Job: hold a gear rack true on the front of a welded bridge whose plate is uneven. Three pieces in a row carry one rack.

Datum: the rack's base line on the bridge's face; y down towards the teeth, z away from the bridge.
- Rack: 24 × 24 mm, 1,500 mm long, its side face at z 20. M6 screws pass through it at y 8, every 125 mm.
- Pinion: its tooth tips reach up to y 20, and it is 1 mm wider than the rack on the side towards the bridge.

The pinion drives along the rack with up to 2,880 N and presses it upward with 1,110 N. Its slanted teeth also pull the rack off its seat with up to 1,020 N. Setting the rack's height must need no measuring. The mill spans about 600 mm. 180 a year, in a dusty hall.

Flat bar in S235 is welded to the bridge first, and its seat is milled and tapped afterwards, so welding distortion is cut away. The rack's screws come every 125 mm; four of them make a 500 mm pitch. Each piece is 498 mm long and fits the mill.

The pinion presses the rack upward, so a ledge 12 mm wide and 4 mm high stands above it. The rack's base is clamped against this ledge before the screws are tightened, which sets its height along the whole row.

Below, the bar stops at y 18. The pinion overlaps the bar's plane by 1 mm and its tips reach y 20, so a deeper bar would foul it; this leaves 2 mm.

Twelve M6 screws share 2,880 N, or 240 N each, and even one of them could hold the 1,020 N of pull. Their threads are blind, 13 mm deep in 20 mm.

The part in FreeCAD (millimetres):

```python
"""Y rack pad."""

import FreeCAD as App
import Part
from FreeCAD import Vector

PZ = Vector(0, 0, 1)


def tapped(points, out, screw, depth):
    return [Part.makeCylinder(screw / 2, depth, point, -out) for point in points]


def row(count, pitch, middle=0):
    return [middle + (k - (count - 1) / 2) * pitch for k in range(count)]


def grid(xs, ys, zs):
    return [Vector(x, y, z) for x in xs for y in ys for z in zs]


PAD_T = 20
PAD_GAP = 2
PAD_THREAD = 13
RAIL_SHOULDER = 4
MODULE = 2
RACK = 24
RACK_HOLE_Z = 8
RACK_HOLE_PITCH = 125


def rack_pads(ledge):
    """Four screws to a pad; the rack's base lies on the ledge, and its teeth stand clear of the pad's edge."""
    pitch = 4 * RACK_HOLE_PITCH
    holes = tapped(grid(row(4, RACK_HOLE_PITCH), [RACK_HOLE_Z], [PAD_T]), PZ, 6, PAD_THREAD)
    return pitch, -ledge, RACK - 3 * MODULE, 0, holes


# a row of pads: their edges, and the shoulder that rail or rack is pushed against
pitch, low, high, datum, holes = rack_pads(12)

top = PAD_T + RAIL_SHOULDER
length = pitch - PAD_GAP
profile = [(low, 0), (high, 0), (high, PAD_T), (datum, PAD_T), (datum, top), (low, top), (low, 0)]
outline = Part.makePolygon([Vector(-length / 2, y, z) for y, z in profile])
bar = Part.Face(outline).extrude(Vector(length, 0, 0))

result = bar.cut(holes)
Part.show(result)
```
